- Purpose: keep liquid that leaks through the top of a lab instrument off the mains circuit board below.
- Datum: x from the middle, y rearwards from the chamber axis, z from the bench.
- Board: 160 × 100 mm, centred at x = 15, y = −132, top face at z = 23.6. Keep 25 mm free above it. Its front 15 mm may stay open for plugs.
- Floor: top at z = 13.5; M4 screws come up at x = −79.5 and 106.5, y = −100.
- It slides in from the front through an arch 200 mm wide (x = ±100) and 90 mm high, at y = −121.5. Beside the arch only flat parts below z = 21 pass.
- A latch post, with its foot on the floor, stands to the left of x = −76, in front of y = −154.5.
- No load but drips. 800 a year.

Water needs a slope and a way past the board's edges, so the cover is a gable on two walls. It is 1.5 mm galvanised DX51D, laser-cut and folded, and needs no coat inside the cabinet.

- The ridge stands 10 mm above the eaves over a half-width of 84 mm, a fall of nearly 7°. Drips run to both sides and down outside the walls.
- The eaves leave about 27 mm above the board.
- The walls stand at x = −70.5 and 97.5, outside the board's edges and inside the 200 mm arch.
- The feet turn outwards and carry clinch nuts, so the screws come from below. They are low enough to pass beside the arch.
- Feet and lower walls stop at y = −150, 4.5 mm behind the latch post.
- The roof runs from y = −168 to −74 and leaves the board's front 14 mm open.

The model, in build123d:

```python
"""Drip cover."""

import math
from build123d import *

UP, DOWN, LEFT, RIGHT, FORE, AFT = (0, 0, 1), (0, 0, -1), (-1, 0, 0), (1, 0, 0), (0, -1, 0), (0, 1, 0)
CUT = Mode.SUBTRACT
CLINCH = {3: 4.2, 4: 5.4, 5: 6.4}  # holes for clinch nuts and standoffs
HALF = 174.5
FLOOR = 12
DECK = 250
HOOD_Z = 226
REAR = 416.5
SHEET = 1.5
PANEL_T = 1
STRONG_T = 2
BED = FLOOR + SHEET
PAINT = 0.2
FRAME_Y, FLANGE_Y = -215, -188
LEG_X = 163
LEG_Y = 121.5
LEG_END = 35
ROOF_X = (-70.5, 97.5)
ROOF_Y = (-168, -150, -74)
ROOF_Z = (52, 62)
SLOPE = 42
CROWN = 1700
CREASE_Y = -188.5
PANEL = Plane((0, CREASE_Y, DECK), RIGHT, (0, -math.sin(math.radians(SLOPE)), math.cos(math.radians(SLOPE))))
KEYS_X, KEY_COLUMN, KEY_ROW, KEY_MID = 104, 32, 12.8, -38.5
KEY_SEAT = -3.5
KEY_FLANGE = 1
SWITCH_H = 5
KEY_SPOTS = [((c - 1.5) * KEY_COLUMN, r * KEY_ROW) for c, r in [(0, 1), (0, 0), (0, -1), (1, 1), (1, 0), (1, -1), (2, -1), (3, 1)]]
VIEW_AT = (-114, -42)
PCB = 1.6
STANDOFF = 10
KEY_GAP = 0.7
LCD_Z, TAB_Z = -10.6, -30
KEY_Z = KEY_SEAT - KEY_GAP - KEY_FLANGE
KEY_BOARD_Z = KEY_Z - SWITCH_H
KEY_BOARD_HOLES = [(x * KEY_COLUMN, y * 19) for x in (-1, 1) for y in (-1, 1)]
MAIN_BOARD_HOLES = [(x, y) for x in (-75, 12, 75) for y in (-45, 45)]
LCD_HOLES = [(x, y) for x in (-40, 40) for y in (-14, 14)]
TAB_HOLES = [(x, y) for x in (-163, 163) for y in (-46, -6)]
LID_TOP = 284
TAIL_HALF = 101
PIVOT_Y = 187
PIVOT_Z = 276
BEVEL = 4.5
HINGE_T = 3
HINGE_X = TAIL_HALF + 2
HINGE_Y = (167, 268)
STOP = 8
STOP_Y = 181
WINDOW_T = 20
WINDOW_SEAT = 17
APRON = (90, 179)
WINDOW_Z = LID_TOP - BEVEL - WINDOW_T
SEAT_Z = WINDOW_Z + WINDOW_SEAT
WINDOW_HOLES = [(s * x, y) for s in (-1, 1) for x, y in ((120, -148), (50, 168))]
LATCH_X, LATCH_Y = -83, -168
BOLT_Z = 231
POST_X, POST_Y, STAY_Y, STAY_L = -155, -156, -130, 4.7
SHELL_R = 163
DRAFT = 2
PAN_Z = 135
PAN_T = 12
WELL_Z = 112
RING_R = 66
BOSS_XY = 92
PLATE_R = 62
PLATE_T = 5
DISC_T = 6
DISC_HUB = (22, 18.5)
SET_Z = 14
MAGNET, MAGNET_R, AIR_GAP = (15, 5), 26, 1.5  # north and south alternate; the coupling pulls 21 N and slips at 0.26 N m
MOTOR_SHAFT = 25
HAT_X = 42
PAN_UNDER, CLOSURE_Z, DISC_Z = PAN_Z - PAN_T, WELL_Z - STRONG_T, WELL_Z + AIR_GAP
MOTOR_Z = CLOSURE_Z - AIR_GAP - MOTOR_SHAFT  # the motor's disc is set flush with the shaft's tip
ROTOR_Z = 200
ROTOR_TURN = 22
HUB_SCREW_R = 22
TRAP_X, TRAP_Y, SHELF_Z, PORT_X = (120, 35), 450, 182, 12
HOSE_Z = SHELF_Z + 14
BARB = 26
PUMP_Y, MOUNT_H, PUMP_FOOT, PUMP_PORTS, PORT_TURN = 265, 20, 8, (105, 35), 45  # the ports are turned aside, so that their hoses bow
FAN_X, FAN_Z, FAN_PITCH, INLET_X, INLET_Z = -58, 160, 71.5, -135, 70
RING_T = 0.8  # a ring terminal


def spot(x, y, z, way=UP):
    """A place whose z axis points that way."""
    return Plane((x, y, z), z_dir=way).location


def ring(r, count, start, z, way=UP):
    return [spot(r * math.cos(a), r * math.sin(a), z, way) for a in (math.radians(start + k * 360 / count) for k in range(count))]


def on_crown(x, y):
    """The plane that touches the bezel's face there."""
    return PANEL.location * Pos(0, y, -CROWN) * Rot(0, math.degrees(math.asin(x / CROWN)), 0) * Pos(0, 0, CROWN)


def on_shell(angle, z):
    """A place on the chamber's outside, facing out."""
    return Rot(0, 0, angle) * Plane((SHELL_R - (DECK - z) * math.tan(math.radians(DRAFT)), 0, z), AFT, RIGHT).location


def behind(screws, grip):
    """The places of the nuts for these screws."""
    return [p * Pos(0, 0, -grip) * Rot(180, 0, 0) for p in screws]


KEYS, DISPLAY, OVER = on_crown(KEYS_X, KEY_MID), on_crown(*VIEW_AT), Rot(180, 0, 0)
BOARD = Pos(15, -132, FLOOR + STANDOFF)
ROTOR, PUMP = Rot(0, 0, ROTOR_TURN), Pos(0, PUMP_Y, BED + MOUNT_H)
UPPER_DISC, LOWER_DISC = ROTOR * Pos(0, 0, DISC_Z), ROTOR * Pos(0, 0, CLOSURE_Z - AIR_GAP) * OVER
SUCTION, VENT, FILTER, GAUGE = on_shell(45, 230), on_shell(90, 208), spot(-137, 240, DECK), spot(-HALF, 195, 222, LEFT)
FAN, INLET = (Plane((x, y, z), side, way).location for x, y, z, side, way in
              ((FAN_X, REAR - SHEET, FAN_Z, RIGHT, FORE), (INLET_X, REAR, INLET_Z, LEFT, AFT)))
HALL = spot(HAT_X, 0, 97, RIGHT)
PUMP_BARBS = [Pos(x, 0, HOSE_Z - BED - MOUNT_H) * Rot(0, 0, PORT_TURN) * spot(0, 7, 0, AFT) for x in PUMP_PORTS]
AT = {
    "Foot": [spot(x, y, FLOOR) for x in (-145, 145) for y in (-150, 380)],
    "Leg screw": [spot(x, s * y, FLOOR, DOWN) for s in (1, -1) for x in (LEG_X - 13, 13 - LEG_X) for y in (LEG_END + 9, LEG_Y - 13)],
    "Frame screw": [spot(x, FRAME_Y + 13, FLOOR, DOWN) for x in (-130, 50, 130)],
    "Post screw": [spot(x, POST_Y - 13, FLOOR, DOWN) for x in (-135, -90)],
    "Stay stud": [spot(POST_X + x, STAY_Y, DECK, DOWN) for x in (9, 29)],
    "Side screw": [spot(s * HALF, y, FLOOR + 14, (s, 0, 0)) for s in (1, -1) for y in (-110, 80, 250, 300, 390)],
    "Front screw": [spot(s * HALF, FLANGE_Y - 12, z, (s, 0, 0)) for s in (1, -1) for z in (40, 135)],
    "Lip screw": [spot(x, REAR + SHEET, HOOD_Z - 11, AFT) for x in (-100, 75)],
    "Shelf screw": [spot(x, REAR + SHEET, SHELF_Z - 12, AFT) for x in (0, 77.5, 155)],
    "Hinge screw": [spot(s * (HINGE_X - 12.5), y, DECK + HINGE_T) for s in (1, -1) for y in (HINGE_Y[0] + 7, HINGE_Y[1] - 8)],
    "Stop screw": [spot(x, STOP_Y + STOP / 2, DECK - SHEET, DOWN) for x in (-70, 70)],
    "Leaf screw": [spot(s * (APRON[0] + HINGE_T), y, SEAT_Z - WINDOW_SEAT / 2, (s, 0, 0)) for s in (1, -1) for y in (151, APRON[1] - 7)],
    "Roof screw": [spot(x, -100, FLOOR, DOWN) for x in (ROOF_X[0] - 9, ROOF_X[1] + 9)],
    "Pump mount": [spot(x, PUMP_Y + y, BED) for x in (-110, 110) for y in (-55, 55)],
    "Chamber screw": [spot(x, y, WELL_Z - SHEET, DOWN) for x in (BOSS_XY, -BOSS_XY) for y in (-BOSS_XY, BOSS_XY)],
    "Plate screw": ring(PLATE_R - 7, 4, 45, PAN_Z + PLATE_T),
    "Closure screw": [p for p in ring(RING_R - 7, 8, 22.5, CLOSURE_Z, DOWN) if abs(p.position.X) < HAT_X],
    "Hat screw": [p for p in ring(RING_R - 7, 8, 22.5, CLOSURE_Z - SHEET, DOWN) if abs(p.position.X) > HAT_X],
    "Motor screw": ring(32, 4, 45, MOTOR_Z + SHEET),
    "Hub screw": [ROTOR * p for p in ring(HUB_SCREW_R, 4, 15, ROTOR_Z)],
    "Window screw": [spot(x, y, WINDOW_Z, DOWN) for x, y in WINDOW_HOLES],
    "Tongue screw": [spot(LATCH_X - x, LATCH_Y, WINDOW_Z - STRONG_T, DOWN) for x in (13, 24)],
    "Pivot": [spot(s * TAIL_HALF, PIVOT_Y, PIVOT_Z, (s, 0, 0)) for s in (1, -1)],
    "Bezel screw": [PANEL.location * Pos(x, y, TAB_Z - SHEET) * OVER for x, y in TAB_HOLES],
    "Key board screw": [KEYS * Pos(x, y, KEY_BOARD_Z - PCB) * OVER for x, y in KEY_BOARD_HOLES],
    "Display screw": [DISPLAY * Pos(x, y, LCD_Z - PCB) * OVER for x, y in LCD_HOLES],
    "Main board screw": [BOARD * Pos(x, y, PCB) for x, y in MAIN_BOARD_HOLES],
    "Standoff": [BOARD * Pos(x, y, -STANDOFF) for x, y in MAIN_BOARD_HOLES],
    "Latch screw": [spot(LATCH_X - x, POST_Y + SHEET, z, AFT) for x, z in ((13, BOLT_Z), (29, BOLT_Z), (7, 205), (19, 205))],
    "Head screw": [spot(x, TRAP_Y + y, SHELF_Z + SHEET) for x in TRAP_X for y in (-17, 17)],
    "Fan screw": [FAN * Pos(x * FAN_PITCH / 2, y * FAN_PITCH / 2, -SHEET) * OVER for x in (-1, 1) for y in (-1, 1)],
    "Elbow": [Pos(x + s * PORT_X, TRAP_Y, SHELF_Z) * Rot(0, 0, 180 * (x + s == min(TRAP_X) - 1)) for x in TRAP_X for s in (1, -1)],
    "Earth stud": [spot(-100, 385, FLOOR), spot(-140, REAR, 170, FORE), spot(120, -145, FLOOR), spot(-140, 295, HOOD_Z, DOWN), spot(HALF, -145, 80, LEFT)],
    "Earth screw": [spot(0, -78, PAN_UNDER - RING_T, DOWN)],
    "Key switch": [KEYS * Pos(x, y, KEY_BOARD_Z) * Rot(0, 0, 90 * (y > 0 < x)) for x, y in KEY_SPOTS],
    "Magnet": [disc * p for disc in (UPPER_DISC, LOWER_DISC) for p in ring(MAGNET_R, 4, 45, DISC_T - MAGNET[1])],
    "Set screw": [disc * spot(DISC_HUB[0] / 2 + 0.2, 0, SET_Z, RIGHT) for disc in (UPPER_DISC, LOWER_DISC)],
}
AT["Foot screw"] = [p * Pos(0, 0, -3.4) * OVER for p in AT["Foot"]]
AT["Foot nut"] = [p * Pos(0, 0, SHEET) for p in AT["Foot"]]
AT["Grommet"] = [spot(p.position.X, REAR, HOSE_Z, AFT) for p in AT["Elbow"][:3]]
AT["Mount washer"] = behind(AT["Pump mount"], SHEET)
AT["Earth nut"] = [p * Pos(0, 0, SHEET) for p in AT["Earth stud"]]
AT["Earth lock nut"] = [p * Pos(0, 0, 3.2 + RING_T * (1 if k else 3)) for k, p in enumerate(AT["Earth nut"])]  # the ring terminals lie between the nuts
for _name, _seat, _rise in (("Mount screw", "Mount washer", 1), ("Mount nut", "Pump mount", MOUNT_H + PUMP_FOOT),
                            ("Stay nut", "Stay stud", SHEET), ("Stay lock nut", "Stay stud", STAY_L + SHEET)):
    AT[_name] = [p * Pos(0, 0, _rise) for p in AT[_seat]]
AT["Sensor nut"], AT["Pivot washer"] = [HALL], AT["Pivot"]
AT["Hose clamp"] = [SUCTION * Pos(0, 0, 32), SUCTION * spot(22, 0, 11, RIGHT), VENT * spot(27, 0, 18, RIGHT), *behind([FILTER, GAUGE], 23),  # at the barbs' tips
                    *[PUMP * p * Pos(0, 0, BARB - 7) for p in PUMP_BARBS], *[p * spot(0, -BARB, HOSE_Z - SHELF_Z, FORE) for p in AT["Elbow"][:3]]]
for _name in ("Leg", "Frame", "Post", "Roof", "Side", "Front", "Lip", "Shelf", "Hinge", "Fan"):
    _under = {"Side": PAINT + SHEET, "Front": PAINT + SHEET + PANEL_T, "Hinge": HINGE_T, "Fan": 25}.get(_name, SHEET)
    AT[f"{_name} nut"] = behind(AT[f"{_name} screw"], SHEET + _under)


def fold(plane, line, start, end, t=SHEET, inside=1):
    """A strip of sheet about a middle line in the plane, bent at so many thicknesses inside, from start to end along the plane's normal."""
    with BuildPart() as strip:
        with BuildSketch(plane.offset(start)):
            with BuildLine():
                FilletPolyline(*line, radius=(inside + 0.5) * t)
            trace(line_width=t)
        extrude(amount=end - start, dir=plane.z_dir)
    return strip.part


def pierce(places, d, reach=5):
    """Holes through the sheet at these places."""
    with Locations(*places):
        Cylinder(d / 2, 2 * reach, mode=CUT)


XZ = Plane((0, 0, 0), RIGHT, FORE)  # its offsets run to the front

(left, right), (front, foot, rear), (eaves, ridge), z = ROOF_X, ROOF_Y, ROOF_Z, BED + SHEET / 2
gable = [(left, eaves), ((left + right) / 2, ridge), (right, eaves)]
with BuildPart() as roof:
    add(fold(XZ, [(left - 15.5, z), (left, z), *gable, (right, z), (right + 15.5, z)], -rear, -front))
    with Locations((0, foot, BED)):  # the feet end behind the latch post
        Box(2 * HALF, 2 * (foot - front), 12, align=(Align.CENTER, Align.MAX, Align.CENTER), mode=CUT)
    pierce(AT["Roof nut"], CLINCH[4])

result = roof.part
```
